- Carries one drive motor of a window cleaning robot by its face, and closes the greased gear chamber in front of it. 100,000 a year.
- Datum: the motor's axis.
- Motor: 100 g, can 27.7 across and 47 long. Centring boss 10 across and 2 high; two M2.5 threads, 3.5 deep, 8 above and 8 below the axis. The can runs warm.
- Load: 36 mN m at most, on a pinion of 3 mm pitch radius that meshes with a plastic gear.
- Fall: the safety rope stops the 1.05 kg robot with 750 N, which is 714 m/s² along the motor's axis.
- Chamber opening: from 28.3 on one side of the axis to 7.2 on the other, 15 below the axis and 13 above it.
- Plastic base and lid meet at axis height. Their walls can take the part's edges up to 3 mm beyond the opening at each side.

The pinion pushes with only 36 mN m / 3 mm = 12 N. A fall into the rope loads the plate more: 0.1 kg x 714 m/s² = 71 N along the axis. Taken as a strip held at the two sides of the opening, the plate then bears 71 x 28.3 x 7.2 / 35.5 = 408 N mm. Beside the three holes 12.3 mm of its width is left, which at 1.5 mm thick makes 88 MPa, and soft galvanised sheet yields at about 140 or more. So strength isn't the question. The plate has to keep the mesh in place beside a warm can, where a plastic clamp would creep. Steel does that at 1.5 mm, and galvanised sheet needs no further coating.

A flat rectangle of 38.5 x 27.8 does both jobs. It overlaps the opening by 1.5 at each side, where slots in base and lid can grip it, and stops 0.2 short of the chamber's roof, so that the lid closes without landing on it. The motor sits off centre because the opening does.

A 10.1 mm hole centres the boss, and the two 2.7 mm screw holes only clamp. The boss hole is cut in the same stroke as the outline, so the motor's place relative to the edges doesn't depend on how the strip feeds. Corners have 1 mm radii, and tumbling takes off the burr.

The part in CadQuery (millimetres):

```python
"""Motor plate. Takes the motor's boss and its two face screws"""

import cadquery as cq

WALL = 2
BASE_Z = 20
FLOOR_Z = BASE_Z + WALL
SPLIT_Z = 37  # height of the motor's axis, and the face between base and lid
MOTOR_X = 45.3
CHAMBER_X0 = 17
CHAMBER_X1 = 52.5
PLATE_T = 1.5
PLATE_LAP = 1.5
PLATE_TOP_Z = 49.8
PLATE_R = 1
MOTOR_BOSS_D = 10
MOTOR_SCREW_R = 8
MOTOR_CLEAR_D = 2.7


def plate_corners():
    """Outline of the motor's plate about the motor's axis; +y points to the floor."""
    x0, x1, y0, y1 = CHAMBER_X0 - PLATE_LAP - MOTOR_X, CHAMBER_X1 + PLATE_LAP - MOTOR_X, SPLIT_Z - PLATE_TOP_Z, SPLIT_Z - FLOOR_Z
    return [(x0, y0), (x1, y0), (x1, y1), (x0, y1)]


plate = (
    cq.Workplane("XY")
    .polyline(plate_corners())
    .close()
    .extrude(PLATE_T)
    .edges("|Z")
    .fillet(PLATE_R)
)

holes = (
    cq.Workplane("XY")
    .circle(MOTOR_BOSS_D / 2 + 0.05)
    .pushPoints([(0, -MOTOR_SCREW_R), (0, MOTOR_SCREW_R)])
    .circle(MOTOR_CLEAR_D / 2)
    .extrude(PLATE_T)
)

result = plate.cut(holes)
```
